Twelve hinges in a robot hand each turn on a steel pivot that passes through a lug and both arms of a fork. At eleven, one bush goes into each side of the lug between the fork's arms; at the twelfth, one goes into each arm.

- Pivot: Ø2.46, hardened and ground.
- Lug bore: Ø3.5, reamed straight through aluminium. In the thinnest lug the wall is 1.8 mm, measured along the bore. Links pass beside some lugs: there the outer 1.2 mm of the lug is only 0.45 mm thick on one side of the bore at four hinges, and open on one side at five.
- Gap from lug face to fork: 0.65 mm, and the bush must take the side thrust there.
- At four hinges a 1 mm thick crank, bore Ø3.5, also turns on the bush, 1.85 to 2.85 mm below the lug's face.
- Worst load: 430 N on one bush, standing still. In motion it is far less.
- Slow swinging through up to 90°, greased, indoors.
- No adhesive near the pivot.
- 24,000 a year.

Slow swinging under high pressure suits greased phosphor bronze. The bush is turned and reamed from bar in one chucking, so bore, seat and flange run true to each other.

The bore is 2.5 mm and 3.6 mm long: 430 N / 9 mm² = 48 MPa at worst. The flange, 4.2 mm across and 0.6 mm thick, fills the side gap but for 0.05 mm and is the thrust face.

The shank has two diameters. The first 1.75 mm under the flange measures 3.52 mm and is pressed in dry, which replaces adhesive and fits the 1.8 mm wall. The rest, down to 3 mm, is a journal of 3.46 mm. It guides the bush straight into the bore, and where there is a crank it carries it over its whole thickness.

Where a lug is open on one side, it still grips the seat round 250°, and the innermost 0.4 mm of the seat's full diameter sits in a closed ring. The fork keeps the bush from backing out.

The model, in CadQuery:

```python
"""Joint bush. The flange bears on z = 0. The journal leads the seat into its bore, and at four hinges it carries a crank."""

import cadquery as cq

PIVOT_D = 2.5
BUSH_D = 3.5
RUN = 0.04
BUSH_PRESS = 0.02
BUSH_SHANK, BUSH_FLANGE_D, BUSH_FLANGE_T = 3, 4.2, 0.6  # two in each joint; the flanges are its thrust faces
BUSH_SEAT = 1.75  # so much of the shank is pressed in, dry, which closes the bore by 0.009; the rest is a thinner journal
LEAD_IN = 0.3

bore, journal, seat, flange, edge = PIVOT_D / 2, (BUSH_D - RUN) / 2, (BUSH_D + BUSH_PRESS) / 2, BUSH_FLANGE_D / 2, LEAD_IN / 2
bush = (
    cq.Workplane("XZ")
    .polyline([
        (bore, -BUSH_SHANK),
        (journal - edge, -BUSH_SHANK),
        (journal, edge - BUSH_SHANK),
        (journal, -BUSH_SEAT),
        (seat, edge - BUSH_SEAT),
        (seat, 0),
        (flange, 0),
        (flange, BUSH_FLANGE_T),
        (bore, BUSH_FLANGE_T),
    ])
    .close()
    .revolve(360, (0, 0, 0), (0, 1, 0))
)

result = bush
```
